- Job: close the hull side of a robot's chain case and keep grease in. The hull wall clamps it on the case up to about u = 90; beyond that, mud reaches it.
- Datum: the reducer's axis; u toward the wheel's axis at 196.
- Case: u = −64 to 252, 80 wide, but 112 wide from −48 to 118; corner radii 7, and 10 at the wheel's end. M4 threads at (110, ±46) and (242, ±29).
- Passing through: M8 bolts at (±38, ±45), 8 mm dowels at (0, ±49), and a sprocket hub of 40 at the datum.
- On the hull wall, screw heads 9.5 across and 2.75 high at (±56, 0).
- The hub's sprocket is loose in the closed case until the reducer's shaft enters it.
- The wheel shaft's end screw should be reachable at u = 196.
- 80 a year, both hands.

The hull wall clamps the lid near the reducer, and four screws hold the rest. It carries hardly any load, so sheet is enough. The screw heads on the hull wall settle the thickness: they stand 2.75 mm proud, and 3.04 mm sheet with 11 mm holes lets the lid lie flat over them.

I laser cut it in 5052-H32 to the case's outline, with no bends or threads. Both faces are deburred and it is anodised. A film of flange sealant on each face keeps the grease in: the 41 mm hole and the 11 mm one at u = 56 open into the case, so grease could also creep out along the hull wall.

The hole at the reducer's axis is 41 mm, 0.5 mm clear all round the 40 mm hub. The loose sprocket rests in it, nearly centred, until the shaft enters. The dowel holes are 8.2 mm, so that the dowels locate the case and not the lid. A 20 mm hole opposite the wheel shaft takes a rubber plug and gives access to the end screw. All holes are symmetrical about the centre line, so one lid turns over to fit either side.

The part in build123d (millimetres):

```python
"""Chain lid."""

from build123d import *

SHEET = 3.04
CLEAR = {2.5: 2.9, 3: 3.4, 4: 4.5, 5: 5.5, 6: 6.6, 8: 9, 10: 11}  # clearance holes
CHAIN_C = 196
CASE_W = 80
CASE_NOSE = 64
CASE_END = 56
CASE_R = 10
CASE_HEAD, CASE_HEAD_W = (-48, 118), 112
CASE_BOLTS = [(u * 38, v * 45) for u in (-1, 1) for v in (-1, 1)]
CASE_DOWELS = [(0, -49), (0, 49)]
DOWEL = (8, 32)
MOUNT_HOLDS = [(-56, 0), (56, 0)]
LID_SCREWS = [(u, s * v) for u, v in ((110, 46), (CHAIN_C + 46, 29)) for s in (-1, 1)]
LID_NEST = 41
LID_RELIEF = 11
PLUG_D = 20
CUT = Mode.SUBTRACT


def holes(d, points):
    """Round holes in a sketch."""
    with Locations(*points):
        Circle(d / 2, mode=CUT)


def round_corners(builder, points):
    """Fillets a sketch's corners that are given as (x, y, radius)."""
    for x, y, r in points:
        if r:
            fillet(builder.vertices().sort_by_distance((x, y, 0))[0], r)


def outline(points):
    """A sketch through (x, y, corner radius)."""
    with BuildSketch(mode=Mode.PRIVATE) as shape:
        Polygon(*[p[:2] for p in points], align=None)
        round_corners(shape, points)
    return shape.sketch


def case_outline():
    (front, rear), narrow, wide = CASE_HEAD, CASE_W / 2, CASE_HEAD_W / 2
    top = [(-CASE_NOSE, narrow, 7), (front, narrow, 7), (front, wide, 7), (rear, wide, 7), (rear, narrow, 7), (CHAIN_C + CASE_END, narrow, CASE_R)]
    return outline([(u, -v, r) for u, v, r in top] + top[::-1])


with BuildPart() as lid:
    with BuildSketch():
        add(case_outline())
        holes(CLEAR[8], CASE_BOLTS)
        holes(CLEAR[4], LID_SCREWS)
        holes(DOWEL[0] + 0.2, CASE_DOWELS)
        holes(LID_RELIEF, MOUNT_HOLDS)
        holes(LID_NEST, [(0, 0)])  # the driving sprocket's hub rests in it until the shaft enters
        holes(PLUG_D, [(CHAIN_C, 0)])
    extrude(amount=SHEET)

result = lid.part
```
